Between outdoors and the inside of a cabinet, IP55 depends on one seal round a door cut-out of 450 x 750 mm, in weather from -40 to 55 °C. The seal lies between the door's sheet and a flange frame of 486 x 786 mm with corners of 8 mm radius, round a case of 446 x 746 mm whose joint with the flange is filled with sealant. Clamping stops on 24 steel spacers, 10 mm across and 2 mm high, which the seal must hold in place until the unit is mounted: from the centre they lie at x ±235 with z 0, ±107.5, ±222.5 and ±317.5 mm, and at z ±385 with x 0, ±130 and ±189 mm; 2,000 seals are needed a year.

Since the spacers fix the gap at 2 mm, thickness sets the squeeze. Closed-cell EPDM foam of 3 mm is pressed by a third, enough to follow thin sheet, and takes up no water. At 20 kPa over about 44,000 mm² it pushes with 880 N, or 37 N at each of the 24 fixings.

I die-cut the frame in one piece, so there is no joint at the corners to leak. Its outside matches the flange. The opening is 449 x 749 mm: that covers the cut-out's edge by 0.5 mm a side and leaves 1.5 mm to the case for the sealant. The band is thus 18.5 mm wide.

The 24 holes are 9.5 mm, half a millimetre under the spacers, so the foam grips them during assembly. Outside each hole 3.25 mm of foam remains, and inside it 5.75 mm. An adhesive face holds the gasket to the flange while the unit is lifted into the door.

The model, in FreeCAD:

```python
"""Flange gasket, drawn flat about its centre: the brief's z runs along y here, and the thickness along z."""

import FreeCAD as App
import Part
from FreeCAD import Vector

T = 1  # with SEAM, the room for sealant between case and opening
SEAM = 0.5  # between neighbouring edges
CASE_W, CASE_H = 446, 746
FLANGE = 20  # both legs of the mounting angles
SIDE = CASE_W / 2
FLANGE_HOLE = 12  # from the case
FRAME_W, FRAME_H = CASE_W + 2 * FLANGE, CASE_H + 2 * FLANGE
FLANGE_CORNER = 8
FLANGE_SLOTS_Z = (-222.5, -107.5, 107.5, 222.5)
FLANGE_HOLES_X = (-130, 0, 130)
FOAM = 3  # sealing foam, free
HOOD_SPACER = (10, 5.3)
DOOR_SPACER = (10, 6.4)
SPACER_GRIP = 0.5
HOOD_SCREWS_Z = (-317.5, 0, 317.5)
HOOD_SCREWS_X = (-189, 189)
COVER_W, COVER_H = CASE_W + 2 * (SEAM + T), CASE_H + 2 * (SEAM + T)


def on_flange(xs, zs):
    """Places all round the front of the mounting flange."""
    points = [(x, s * (CASE_H / 2 + FLANGE_HOLE)) for s in (-1, 1) for x in xs] + [(s * (SIDE + FLANGE_HOLE), z) for s in (-1, 1) for z in zs]
    return [Vector(x, z, 0) for x, z in points]


HOOD_SPACERS = on_flange(HOOD_SCREWS_X, HOOD_SCREWS_Z)
DOOR_SPACERS = on_flange(FLANGE_HOLES_X, FLANGE_SLOTS_Z)


def pierce(shape, places, d, reach=5):
    holes = [Part.makeCylinder(d / 2, 2 * reach, place - Vector(0, 0, reach)) for place in places]
    return shape.cut(holes)


def frame(outer, thick, corner=2):
    """A flat piece of cut sheet on z = 0."""
    width, height = outer
    sheet = Part.makeBox(width, height, thick, Vector(-width / 2, -height / 2, 0))
    corners = [e for e in sheet.Edges if e.BoundBox.ZLength > thick / 2]
    return sheet.makeFillet(corner, corners)


gasket = frame((FRAME_W, FRAME_H), FOAM, FLANGE_CORNER)
gasket = gasket.cut(Part.makeBox(COVER_W, COVER_H, 2 * FOAM, Vector(-COVER_W / 2, -COVER_H / 2, -FOAM / 2)))
gasket = pierce(gasket, HOOD_SPACERS, HOOD_SPACER[0] - SPACER_GRIP)
gasket = pierce(gasket, DOOR_SPACERS, DOOR_SPACER[0] - SPACER_GRIP)

result = gasket
Part.show(result)
```
